This pinion turns a servo's output wheel and takes the shock when the horn is hit. Heights are from the top of the gear below it on the same pin; mm.
- Runs freely on a fixed, hardened pin of Ø1.995.
- Drives a brass wheel of 33 teeth, module 0.5, 25 degrees, shift -0.2, at 11.0 centres, with its face from 0.15 to 4.85. Ratio 3:1.
- Is driven by a steel wheel with a Ø5.00 bore, 2.0 thick, lying from 5.15 to 7.15, which must not slip on it.
- A bush limits it at 7.4.
- Torque 0.26 N m at stall, about 160 rpm, reversing constantly, in grease.
- Yearly need: 30,000.

For 3:1 I need 11 teeth at module 0.5, shifted by +0.2 against undercut. The roots then lie at 4.45 mm, which leaves 1.2 mm of steel round the pin, so this pinion can be bored.

The 0.26 N m makes about 95 N at the teeth. I choose pre-hardened 42CrMo4, hobbed as supplied. The toothed length is 5.1 mm, which covers the 4.7 mm output wheel.

The driving wheel sits on a hub at one end. I turn the blank down there to 5.03 mm over 2.1 mm and hob it right through. The stumps of the teeth press into the 5.00 mm bore and grip like a knurl, with no key. Pressing can close the bore slightly, so it is reamed last, to 2.025 mm, for 0.03 mm of play on the pin. Overall length is 7.2 mm.

CAD program (CadQuery, mm):

```python
"""Final pinion. Drawn upside down: z = 0 is the hub's end, at height 7.25 in the servo, and +Z points down to the gear below."""

import math
import cadquery as cq

BUSH_BORE = 2
PIN_FIT, RUNNING_PLAY = 0.005, 0.03  # the pin in its bushes; this pinion on the pin
PIN_D = BUSH_BORE - PIN_FIT
RUNNING_BORE = PIN_D + RUNNING_PLAY  # reamed after the wheel is pressed on
EDGE = 0.15
HUB_PRESS, HUB_PROUD = 0.03, 0.1  # a pinion's shortened teeth grip in its wheel
FINAL_HUB_D, FINAL_FACE = 5, 5.1
THIRD_FACE = 2
FINAL_HUB_L = THIRD_FACE + HUB_PROUD


def tip_d(module, count, shift):
    return module * (count + 2 + 2 * shift)


def root_d(module, count, shift):
    return module * (count - 2.5 + 2 * shift)


def toothed(module, count, shift, pressure_angle, backlash):
    """Outline of an involute spur gear, with a tooth on +X."""
    alpha = math.radians(pressure_angle)
    pitch = module * count / 2
    tip, root = tip_d(module, count, shift) / 2, root_d(module, count, shift) / 2
    base = pitch * math.cos(alpha)
    thickness = module * (math.pi / 2 + 2 * shift * math.tan(alpha)) - backlash

    def flank(r, tooth, side):
        roll = math.acos(base / max(r, base))
        half = thickness / (2 * pitch) + math.tan(alpha) - alpha - math.tan(roll) + roll
        angle = 2 * math.pi * tooth / count + side * half
        return r * math.cos(angle), r * math.sin(angle)

    foot = base if base > root + 0.1 * module else root
    middle = (foot + tip) / 2
    outline = cq.Workplane("XY").moveTo(*flank(root, 0, -1))
    for k in range(count):
        if foot > root:
            outline = outline.lineTo(*flank(foot, k, -1))
        outline = (
            outline.threePointArc(flank(middle, k, -1), flank(tip, k, -1))
            .threePointArc(flank(tip, k, 0), flank(tip, k, 1))
            .threePointArc(flank(middle, k, 1), flank(foot, k, 1))
        )
        if foot > root:
            outline = outline.lineTo(*flank(root, k, 1))
        outline = outline.threePointArc(flank(root, k + 0.5, 0), flank(root, k + 1, -1))
    return outline.close()


def half_section(points):
    """Section of a round piece about Z, from (diameter, z) corners."""
    return cq.Workplane("XZ").polyline([(d / 2, z) for d, z in points]).close()


module, count, shift, pressure_angle, backlash = 0.5, 11, 0.2, 25, 0.015
hub_l = FINAL_HUB_L
bore = RUNNING_BORE

hub_d, length = FINAL_HUB_D + HUB_PRESS, hub_l + FINAL_FACE
outside = tip_d(module, count, shift) + 1
around_hub = half_section(
    [(hub_d - 2 * EDGE, 0), (outside, 0), (outside, hub_l), (hub_d, hub_l), (hub_d, EDGE)]
).revolve(360, (0, 0, 0), (0, 1, 0))

result = (
    toothed(module, count, shift, pressure_angle, backlash)
    .extrude(length)
    .cut(around_hub)
    .cut(cq.Workplane("XY").circle(bore / 2).extrude(length))
    .edges("%CIRCLE")
    .filter(lambda e: e.IsClosed())
    .chamfer(EDGE)
)
```
